- Takes the current from the plus pip of an AA cell to a soldered wire: 1.8 A at most, 4.5 V circuit.
- Datum: the cell's axis where it meets the bay's end wall; mm.
- Cell: slides in sideways from the open side; pip up to 5.5 across, at least 1 high, pressed on with 7 N.
- Plastic rails on the end wall hold the contact's edges 4.2 below and 6.4 above the axis. Their grooves take up to 0.34 of thickness.
- From 2.6 off the axis toward the open side, the end wall behind the contact lies 0.7 deeper.
- A seat in the bay stops it 5.5 from the axis, toward the closed back.
- An opening through the back, 3.2 × 1.0, lies 3.6 above the axis; the back's outer face is 8.85 from the axis, and the plastic there ends 1.45 outside the end wall's face.
- The wire is soldered behind the bay, and the heat mustn't reach the plastic.
- The pip mustn't catch as the cell goes in.
- 150,000 a year.

Rails and back fix the outline; what remains is how the contact leads the cell in, stays put and takes solder. It is stamped from 0.3 mm DC01 strip, which fits the grooves, and nickel plated against corrosion. Steel is good enough as a conductor: 10 mm of the 3 mm wide tail has about 1.4 mΩ and loses under 3 mV at 1.8 A.

Toward the bay's mouth a lip, 5.4 wide and 1.9 long, is bent back 20°. The pip rides over it instead of hitting an edge. Beside the lip the plate's edge is set back 0.6, which frees the bend.

The tail goes through the back straight and is then folded over behind it. That locks the plate without a rivet or glue. The folded leg is 6.5 mm long and ends in a 1.3 mm solder eye, whose edge lies 3.2 mm beyond the plastic. That keeps the iron off it, but not the heat: steel, at 17 mm²/s, carries that over 3.2 mm in about 3.2² / 17 = 0.6 s, less than a joint takes. So a copper clip must grip the leg between the eye and the bay while the wire is soldered.

The model, in OpenSCAD:

```openscad
// Plus contact, folded as fitted. The origin is on the end wall, 3.6 above the cell's axis; x points down, y toward the open side, z into the bay.

$fn = 96;

BAY_R = 7.4;
BAY_WALL = 1.45;
CELL_Z = 31.7;
STRIP_T = 0.3;
STRIP_R = 0.3;
PLATE_HALF = 4.2;
PLATE_IN = 5.5;
TAIL_W = 3;
LIP_AT = 2.8;
LIP_L = 1.9;
LIP_W = 5.4;
LIP_ANGLE = 20;
EYE_D = 1.3;

FOLD_AT = BAY_R + BAY_WALL + 0.1 - STRIP_R;

// Along the plate, down from its tail: its upper and lower edge and its plus place
z = 35.3;
top = z - 38.1;
bottom = z - (CELL_Z - PLATE_HALF);
plus = z - CELL_Z;

edge = LIP_AT - 0.6;
leg = 6.5;
eps = 0.01;

// The plate, with a tail toward the bay's floor and a lip toward its mouth
module contact_flat() {
    offset(r = -0.2) offset(delta = 0.2) {
        hull()
            for (x = [top + 0.4, bottom - 0.4], y = [-PLATE_IN + 0.4, edge - 0.4])
                translate([x, y]) circle(0.4);
        translate([-TAIL_W / 2, -FOLD_AT]) square([TAIL_W, FOLD_AT]);
        translate([plus - LIP_W / 2, 0]) square([LIP_W, LIP_AT]);
    }
}

function around(r, a) = [r * sin(a), r * cos(a)];

// The side view of a bend about the origin and the leg beyond it
module bend_profile(angle, leg) {
    steps = 24;
    outer = STRIP_R + STRIP_T;
    along = leg * [cos(angle), -sin(angle)];
    polygon(concat(
        [[-eps, outer]],
        [for (i = [0 : steps]) around(outer, angle * i / steps)],
        [around(outer, angle) + along, around(STRIP_R, angle) + along],
        [for (i = [steps : -1 : 0]) around(STRIP_R, angle * i / steps)],
        [[-eps, STRIP_R]]
    ));
}

// A bend toward the bay's wall that begins at y = at, and the leg beyond it
module folded(x, half, at, angle, leg, corner) {
    translate([x, at, -STRIP_R])
    rotate([0, 0, at > 0 ? 0 : 180])
    intersection() {
        rotate([90, 0, 90])
            linear_extrude(2 * (half + eps), center = true)
                bend_profile(angle, leg + eps);
        rotate([-angle, 0, 0])
            linear_extrude(2, center = true)
                hull() {
                    translate([-half, -1]) square([2 * half, 1]);
                    for (s = [-1, 1])
                        translate([s * (half - corner), leg - corner]) circle(corner);
                }
    }
}

difference() {
    union() {
        linear_extrude(STRIP_T) contact_flat();
        folded(plus, LIP_W / 2, LIP_AT, LIP_ANGLE, LIP_L, 0.5);
        folded(0, TAIL_W / 2, -FOLD_AT, 90, leg, 0.8);
    }
    // The eye in the tail
    translate([0, 0, TAIL_W / 2 - STRIP_R - leg])
        rotate([90, 0, 0]) cylinder(d = EYE_D, h = 12);
}
```
